So that a customer can change a robot's hand, the hand carries a plug that fits the wrist ring. Datum: centre of the ring's lower face, z up into the arm.

- Wrist ring: 58 mm outside, with a 44 mm bore 9.3 mm deep. Three radial M4 x 12 screws at z 5 point inward from +x, -x and -y; their heads seat at a radius of 25 mm. A 3 mm dowel hole is at y 13.5, a 7 mm cable hole at y 21.
- Palm, below z 0: four M5 threads on a 31.5 mm circle at 45 degrees to the axes, and a central boss of 19.8 mm, 4 mm high. M5 x 12 screws are used.
- The cable crosses from the ring's hole to the palm's centre in a groove in the palm's upper face, 6 mm wide and 13 mm deep.
- Load: 10 kg, 85 mm below the ring's face, and 30 N m about z.
- Used indoors and changed by hand. 200 a year.

The plug is a flat disc of 43.94 mm, 0.06 less than the bore, so it slides in by hand without rattling. It is 9 mm thick and leaves 0.3 mm at the bore's end, so the palm and not the disc meets the ring.

7075-T6 is chosen for the three radial threads, which are loosened at every change of hand. Each M4 screw has about 9 mm of thread. At a radius of 22 mm, 30 N m puts 30 / (3 x 0.022) = 455 N on each, without counting the dowel.

The palm's four M5 heads are sunk 5 mm, flush with the top, and 4 mm of metal remains under them. The 20 mm bore centres the palm's boss.

The cable passes through a slot 7 mm wide that opens at the rim. The dowel hole lies between slot and bore, with at least 1.5 mm of metal on either side. The disc is milled and anodised.

The model, in OpenSCAD:

```openscad
/* Hand adapter. The origin is the centre of the wrist joint, 29 mm above the brief's datum: the ring's lower face is at z = -29. */

$fn = 192;

CLEAR_5 = 5.5;
PLAY = 0.06;
TIGHT = 0.02;
LEAD_IN = 0.5;
RING_D = 58;
RING_BOTTOM = -29;
TOOL_CIRCLE = 31.5;
TOOL_PILOT = 20;
ADAPTER_D = 44;
ADAPTER_H = 9;
HAND_CABLE = 21;
HAND_DOWEL = [0, 13.5];
HAND_LOCKS = [0, 180, 270];  // three screws in the ring's rim free the hand

top = RING_BOTTOM + ADAPTER_H;
eps = 0.01;

// A ring with a chamfer at the lower mouth of its bore.
module ring(d, bore, z0, z1) {
    rotate_extrude()
        polygon([
            [bore / 2 + LEAD_IN, z0],
            [d / 2, z0],
            [d / 2, z1],
            [bore / 2, z1],
            [bore / 2, z0 + LEAD_IN]
        ]);
}

module hole(d, z0, z1) {
    translate([0, 0, z0])
        cylinder(d = d, h = z1 - z0);
}

module adapter() {
    difference() {
        ring(ADAPTER_D - PLAY, TOOL_PILOT, RING_BOTTOM, top);

        for (a = [45, 135, 225, 315])
            rotate([0, 0, a])
                translate([TOOL_CIRCLE / 2, 0, 0]) {
                    hole(CLEAR_5, RING_BOTTOM - eps, top + eps);
                    hole(9, top - 5, top + eps);
                }

        translate(HAND_DOWEL)
            hole(3 - TIGHT, RING_BOTTOM - eps, top + eps);

        for (a = HAND_LOCKS)
            translate([0, 0, RING_BOTTOM + 5])
                rotate([0, 90, a])
                    hole(4, 0, RING_D);

        // cable way
        hull()
            for (y = [HAND_CABLE, HAND_CABLE + 6])
                translate([0, y, 0])
                    hole(7, RING_BOTTOM - eps, top + eps);
    }
}

adapter();
```
